The motor and encoder lines of a robot's six axes plug in at the rear of its base. This plate carries the plugs and closes the opening.

Datum: the opening's centre. The opening is 300 x 120 mm, with a gasket round it 316 x 136 mm outside. The casting's flat face has room for 370 x 190 mm, and M6 threads at (±168, ±76) and (0, ±76).

The plate must hold:
- two plug housings, each with a 110 x 33 mm body that passes through, a 140 x 43 mm flange and four M4 screws on 130 x 32 mm;
- inside, a 90 x 80 mm circuit board on four press-in standoffs, on 80 x 70 mm, each with a Ø4.2 shank;
- an M6 earth stud.

Where these sit within the opening is up to you. Plugs are pushed and pulled by hand. IP54; 400 a year.

Laid side by side, two 140 mm flanges would take nearly the whole 300 mm opening and leave no room for the board. So I stack the plugs at one end, centred 74 mm from the middle and 30 mm above and below it, which leaves 17 mm between their flanges. The board goes at the other end, centred 82 mm out, and the earth stud's hole fits between them. Every nut and standoff then lies inside the opening.

The plate is 3 mm mild steel, 364 x 180 mm, so it covers the gasket and the six M6 screws. Laser cutting makes the outline, both 112 x 35 mm windows and the screw holes in one go. The four 4.2 mm holes for the standoffs are drilled instead, because a press fit needs a rounder, closer hole.

Black powder coating protects it. The earth stud gets a toothed washer on bare metal.

The part in build123d (millimetres):

```python
"""Connector plate."""

import math
from build123d import *

def circle(pcd, count, start=None, centre=(0, 0)):
    """A bolt circle; it straddles the axes unless a start angle is given."""
    turns = [math.radians((180 / count if start is None else start) + 360 * k / count) for k in range(count)]
    return [(centre[0] + pcd / 2 * math.cos(t), centre[1] + pcd / 2 * math.sin(t)) for t in turns]


def corners(u, v, centre=(0, 0)):
    return [(centre[0] + a * u, centre[1] + b * v) for a, b in ((1, 1), (-1, 1), (-1, -1), (1, -1))]


CENTRE = [(0, 0)]
CLEAR = {3: 3.4, 4: 4.5, 5: 5.5, 6: 6.6, 8: 9, 10: 11, 12: 13.5, 16: 17.5, 20: 22}
REAR_WINDOW, REAR_MID, SIDE_WINDOW, SIDE_MID = (300, 120), (0, 108), (210, 90), (-15, 86)
REAR_SCREWS = corners(168, 76, REAR_MID) + [(0, REAR_MID[1] + s * 76) for s in (1, -1)]
SIDE_SCREWS = corners(118, 57, SIDE_MID)
PLATE_MID = (-238, 170)
PLATE_SIZE = (80, 44)
PLATE_SCREWS = [(PLATE_MID[0] + s * 32, PLATE_MID[1]) for s in (1, -1)]
GASKET_T = 2
GASKET_W = 8
REAR_GASKET, SIDE_GASKET = ((u + 2 * GASKET_W, v + 2 * GASKET_W) for u, v in (REAR_WINDOW, SIDE_WINDOW))
SHEET = 3
REAR_PLATE, SIDE_PLATE = (364, 180), (258, 136)
PLUG_WINDOW = (112, 35)
PLUG_HOLES = corners(65, 16)
PLUGS, EARTH_STUD = [(74, -30), (74, 30)], (-14, 0)
GLANDS, HOSE_GLANDS = [(18, 17), (75, 17)], [(-14, -22), (-62, -22)]
BOARD_AT = (-82, 0)
BOARD_HOLES = corners(40, 35)
COVER_D = (280, 242)
HOLDER_D = 70
HOLDER_FLANGE = 100
HOLDER_PCD = 85
SHIM = 0.5


def outline(points, plane=Plane.XY):
    """A face through corners (x, y, radius)."""
    edges, ends = [], []
    for before, here, after in zip(points[-1:] + points[:-1], points, points[1:] + points[:1]):
        corner = Vector(*here[:2])
        a, b = (Vector(*before[:2]) - corner).normalized(), (Vector(*after[:2]) - corner).normalized()
        half, radius = math.acos(a.dot(b)) / 2, here[2] if len(here) > 2 else 0
        ends.append((corner + a * (radius / math.tan(half)), corner + b * (radius / math.tan(half))))
        if radius:
            edges.append(Edge.make_three_point_arc(ends[-1][0], corner + (a + b).normalized() * (radius / math.sin(half) - radius), ends[-1][1]))
    edges += [Edge.make_line(p[1], q[0]) for p, q in zip(ends, ends[1:] + ends[:1]) if (p[1] - q[0]).length > 1e-6]
    face = Face(Wire(edges))
    return plane * (face if face.normal_at().Z > 0 else -face)


def oblong(width, height, radius, at=(0, 0)):
    return [(*p, radius) for p in corners(width / 2, height / 2, at)]


def centred(points, centre):
    return [(u - centre[0], v - centre[1]) for u, v in points]


PLUG_SCREWS = [(x + u, y + v) for x, y in PLUGS for u, v in PLUG_HOLES]
BOARD_POSTS = [(BOARD_AT[0] + x, BOARD_AT[1] + y) for x, y in BOARD_HOLES]
SHEETS = {
    "Connector plate": (SHEET, oblong(*REAR_PLATE, 10), [oblong(*PLUG_WINDOW, 3, at) for at in PLUGS],
                        [(CLEAR[6], centred(REAR_SCREWS, REAR_MID) + [EARTH_STUD]), (CLEAR[4], PLUG_SCREWS), (4.2, BOARD_POSTS)]),
    "Gland plate": (SHEET, oblong(*SIDE_PLATE, 8), [], [(CLEAR[6], centred(SIDE_SCREWS, SIDE_MID)), (40.5, GLANDS), (32.5, HOSE_GLANDS)]),
    "Rating plate": (1.5, oblong(*PLATE_SIZE, 4), [], [(CLEAR[6], centred(PLATE_SCREWS, PLATE_MID))]),
    "Shoulder cover": (SHEET, COVER_D[0], [], [(CLEAR[6], circle(COVER_D[0] - 18, 6)), (56, CENTRE)]),
    "Elbow cover": (SHEET, COVER_D[1], [], [(CLEAR[6], circle(COVER_D[1] - 18, 6)), (56, CENTRE)]),
    "Holder shim": (SHIM, HOLDER_FLANGE, [], [(CLEAR[6], circle(HOLDER_PCD, 4)), (HOLDER_D + 0.6, CENTRE)]),
    "Connector gasket": (GASKET_T, oblong(*REAR_GASKET, 11), [oblong(*REAR_WINDOW, 14)], []),
    "Gland gasket": (GASKET_T, oblong(*SIDE_GASKET, 11), [oblong(*SIDE_WINDOW, 14)], []),
}
name = "Connector plate"

thickness, edge, windows, bores = SHEETS[name]
with BuildPart() as part:
    with BuildSketch():
        add(outline(edge)) if isinstance(edge, list) else Circle(edge / 2)
        for window in windows:
            add(outline(window), mode=Mode.SUBTRACT)
        for d, places in bores:
            with Locations(*places):
                Circle(d / 2, mode=Mode.SUBTRACT)
    extrude(amount=thickness)

result = part.part
```
